Between the two ball bearings of a robot's knee something must keep their inner rings apart while nuts on the axle clamp them with about 1 kN.

Distances along the axis are from the joint's middle:
- Bearings: bore 6, outside 13, width 5 mm; inner rings 8.2 mm outside. When clamped, the outer faces of the inner rings must lie at 12.2 mm on each side.
- They sit in two ears with a 12.99 mm bore, whose inner faces are at 6 mm. The part goes in through this bore before the second bearing.
- Between the ears a tongue and a rubber pad come within 4.7 mm of the axis. Both are fitted only after the part and the two bearings.
- The axle, 5.99 mm thick, is pushed through last, blind, so the part must already be on the axis.
- Of the bearings, it may touch only the inner rings.
- Two a year.

The length follows from the rings: 2 x 12.2 - 2 x 5 = 14.4 mm. The body is 8 mm in diameter, which leaves 0.7 mm to the tongue and the pad. With a 6.1 mm bore it has 21 mm² of section, so 1 kN is 48 MPa, and 6061 is enough.

A plain sleeve would drop out of line before the axle comes. So there is a collar near each end, 12.7 mm in diameter and 0.8 mm thick, which rides in the ear's bore with 0.3 mm of play and still passes through it at assembly. The collars lie 6.1 to 6.9 mm from the middle, inside the ears and out of the tongue's way. They are set back 0.3 mm from the ends, so only the 8 mm boss meets a ring and the bearing's outer ring stays free. The spool is turned from bar.

CAD program (FreeCAD, mm):

```python
"""Knee spacer, along z from one end: the joint's middle lies at z = 7.2."""

import FreeCAD as App
import Part
from FreeCAD import Vector

JOINT_BEARING = (6, 13, 15)
BEARING_W, BEARING_FLANGE = 5, 1.1
FLANGE_GAP = 0.1  # under each flange: the inner rings of a pair meet their spacers first, so that clamping them doesn't load the balls
BEARING_PROUD = BEARING_FLANGE + FLANGE_GAP
PILOT_PLAY, RING_BOSS = 0.3, 0.3  # a spacer is piloted in its bearing's seat, and only its boss touches the inner ring
HEAD_Y = 22  # width over the knee's two ears
FORK_Y = 40
SPACER_D = 8
SPACER_COLLAR = 0.8


def barrel(d, z0, z1):
    return Part.makeCylinder(d / 2, z1 - z0, Vector(0, 0, z0))


def spacers(width):
    """First the length of the spacer between the bearings, for ears so wide over all. The second length is for sleeves outside the bearings, and isn't used here."""
    return width + 2 * BEARING_PROUD - 2 * BEARING_W, (FORK_Y - width) / 2 - BEARING_PROUD


length = spacers(HEAD_Y)[0]

spacer = barrel(SPACER_D, 0, length)
for z in (RING_BOSS, length - RING_BOSS - SPACER_COLLAR):
    spacer = spacer.fuse(barrel(JOINT_BEARING[1] - PILOT_PLAY, z, z + SPACER_COLLAR))
spacer = spacer.cut(barrel(JOINT_BEARING[0] + 0.1, 0, length))

result = spacer.removeSplitter()
Part.show(result)
```
